A vacuum oven's glass door seals on this part, and users must be able to change it by hand. Depths are from the front face of the chamber's mouth flange.

The flange is 213 mm square outside with 1 mm corners, 197 inside and 3 mm thick. The tube behind it is 203 square. A painted panel with a 214 mm square opening lies 17 mm behind the datum; please cover the gap and keep fingers off the hot tube.

The pane is flat glass, larger than the flange. Shut but untouched, it would stand 3.2 mm in front of the datum. The seal must lift it 2 to 3 mm, against springs totalling 56 N, so that it lies evenly. Vacuum then presses it back with about 4.4 kN. It must not return to 3.2 mm, where its mounts would take the load.

A tray 175 mm square passes through. Expect 200 °C, water vapour and alcohol. New ovens take 600 a year.

Two different forces act on this seal, so it has two working parts. A thin lip answers to 56 N of spring force, and a solid body carries the vacuum load.

**Lip.** It is 2 mm high, tapers from 2.25 to 1.5 mm and leans outward, so the outside air presses it onto the glass. Its tip stands 6 mm in front of the flange, so unbent it would lift the pane 6 - 3.2 = 2.8 mm. But 56 N over 4 x 208 = 832 mm of lip is 0.067 N/mm. Measured square to its slope the lip is about 1.1 mm thick, and in silicone with a modulus of 3 MPa it bends down by about 0.3 mm. It therefore lifts the pane about 2.5 mm. A lip tapering from 1.5 to 1 mm would be only about 0.7 mm thick square to its slope. It would bend about 1 mm and lift the pane only about 1.8 mm, 0.2 mm too little.

**Body.** It is 4 mm thick, 218 mm square outside and 194 inside, which lets the tray through. On the flange it bears 4,400 / (213² - 197²) = 0.67 MPa. It may sink 0.8 mm before the pane's mounts touch. I expect 0.7 mm, which must be tested.

**Grip.** A bead reaches 0.8 mm behind the flange. It snaps on and pulls off by hand. A 2.5 mm thick skirt runs back to the panel, over the gap and the hot tube.

Silicone stays elastic at 200 °C. Compression moulding forms it in one piece, and the small bead stretches off the tool.

The model, in build123d:

```python
"""Gasket."""

from build123d import *

RECESS_D = 24
WALL = 3
FLANGE = 213
MOUTH_Y = 7
GASKET_OUT, GASKET_IN = 218, 194
GASKET_T, RIDGE_H, RIDGE_OUT, RIDGE_IN = 4, 2, (204, 209), (199.5, 206)  # the lip, across at root and tip
CUT = Mode.SUBTRACT

with BuildPart() as gasket:
    with BuildSketch():
        RectangleRounded(GASKET_OUT, GASKET_OUT, 2)
        RectangleRounded(GASKET_IN, GASKET_IN, 2, mode=CUT)
    extrude(amount=GASKET_T)
    fillet(gasket.edges().group_by(Axis.Z)[-1], 1)
    for sizes, mode in ((RIDGE_OUT, Mode.ADD), (RIDGE_IN, CUT)):  # a lip leaning outward: the air presses it on the pane
        for across, z in zip(sizes, (GASKET_T, GASKET_T + RIDGE_H)):
            with BuildSketch(Plane.XY.offset(z)):
                RectangleRounded(across, across, (across - GASKET_IN) / 2)
        loft(mode=mode)
    with BuildSketch():  # skirt, back to the front panel
        RectangleRounded(GASKET_OUT, GASKET_OUT, 2)
        RectangleRounded(FLANGE, FLANGE, 1, mode=CUT)
    extrude(amount=MOUTH_Y - RECESS_D)
    with BuildSketch(Plane.XY.offset(-WALL)):  # bead behind the flange
        RectangleRounded(FLANGE, FLANGE, 1)
        RectangleRounded(FLANGE - 1.6, FLANGE - 1.6, 1, mode=CUT)
    extrude(amount=-2)

result = gasket.part
```
